Hand-pushed sleds on a welding machine's bed have to be locked to a round rail. The clamp hangs on the sled's end face. Positions are from the rail's axis.

- The rail is 30 mm across, on a support neck that begins 13 mm below the axis. The bed's deck is 37 mm below the axis.
- The sled's underside is 33 mm above. Its end face has M6 threads 39.3 mm above the axis, at 0, 85 and 120 mm to one side.
- An M10 screw with a brass tip comes from that side, level with the axis, and presses on the rail with up to 7.5 kN.
- This force must not pass through the sled's ball blocks.
- Sleds differ slightly, so the clamp must be adjustable to the rail.
- Spatter and dust. 720 a year.

To spare the ball blocks, the screw's force must close inside the clamp. So one piece reaches round the rail: a lug holds the screw, a jaw lies behind the rail, and a strip above joins them. The jaw is a 90 degree V, milled to 0.05 mm off the rail, and ends level with the top of the support neck.

The strip works hardest, since the force acts about 33 mm below its middle. With 19.05 mm plate and a depth of 25 mm it sees about 170 MPa where a screw hole weakens it and lowers its centroid by 2 mm, below the 225 MPa yield of S235 at this thickness.

The profile is plasma-cut. Only the V, which must fit the rail, is milled, with the clamp screwed down by its own holes. These are 6.6 mm for M6 screws, so the jaw can be set to the rail before they are tightened.

The model, in FreeCAD:

```python
"""Rail clamp. It hangs on a sled's edge; y = 0 is the sled's underside, and the rail's axis is at x = -45, y = -33. Its clearance holes let the jaw be set to the rail."""

import FreeCAD as App
import Part
from FreeCAD import Vector

X, Z = Vector(1, 0, 0), Vector(0, 0, 1)

PLATE_13 = 12.7
PLATE_19 = 19.05
CLEAR = {3: 3.4, 4: 4.5, 5: 5.5, 6: 6.6, 8: 9, 10: 11, 12: 13.5}
SBR_X = 245
SBR_D = 30
SBR_H = 37
SBR_BLOCK = 70
SBR_TOP = 70
CLAMP_X, CLAMP_W, CLAMP_LEG, CLAMP_DROP, CLAMP_STRIP, CLAMP_SCREWS, CLAMP_THREAD = -200, 95, 28, 60, 25, (-45, 40, 75), 10
CLAMP_JAW_GAP, CLAMP_JAW_BELOW, CLAMP_R = 0.05, 13, 6  # the V-jaw behind the rail, which keeps the screw's force off the blocks


def holes(points, diameter, depth, face=Z):
    """Holes into the face that looks that way; a tapped hole has its thread's major diameter."""
    return [Part.makeCylinder(diameter / 2, depth, Vector(*p), -face) for p in points]


CLAMP_RAIL = -SBR_X - CLAMP_X, SBR_H - SBR_TOP


def clamp_vee():
    side = SBR_D + 2 * CLAMP_JAW_GAP
    vee = Part.makeBox(side, side, PLATE_19, Vector(-side / 2, -side / 2, 0))
    corners = [e for e in vee.Edges if abs(e.CenterOfMass.z - PLATE_19 / 2) < 0.01]
    vee = vee.makeFillet(CLAMP_R, corners)
    vee.rotate(Vector(0, 0, 0), Z, 45)
    vee.translate(Vector(*CLAMP_RAIL, 0))
    return vee


def clamp_body():
    (rail, height), top = CLAMP_RAIL, PLATE_13
    back, jaw, low, foot, throat = rail - SBR_BLOCK / 2, height - CLAMP_JAW_BELOW, top - CLAMP_STRIP, top - CLAMP_DROP, rail - CLAMP_R
    points = [(back, top), (back, jaw), (throat, jaw), (throat, low), (0, low), (0, foot), (CLAMP_LEG, foot), (CLAMP_LEG, low), (CLAMP_W, low), (CLAMP_W, top)]
    outline = Part.makePolygon([Vector(x, y, 0) for x, y in points + points[:1]])
    body = Part.Face(outline).extrude(Z * PLATE_19)
    corners = [
        e for e in body.Edges
        if abs(e.CenterOfMass.z - PLATE_19 / 2) < 0.01
        and abs(e.CenterOfMass.y - low) < 0.01
        and e.CenterOfMass.x < CLAMP_W - 1
    ]
    return body.makeFillet(CLAMP_R / 2, corners).cut(clamp_vee())


clamp = clamp_body()
for hole in holes([(x, PLATE_13 / 2, PLATE_19) for x in CLAMP_SCREWS], CLEAR[6], PLATE_19):
    clamp = clamp.cut(hole)
for hole in holes([(CLAMP_LEG, CLAMP_RAIL[1], PLATE_19 / 2)], CLAMP_THREAD, CLAMP_LEG, X):
    clamp = clamp.cut(hole)

result = clamp
Part.show(result)
```
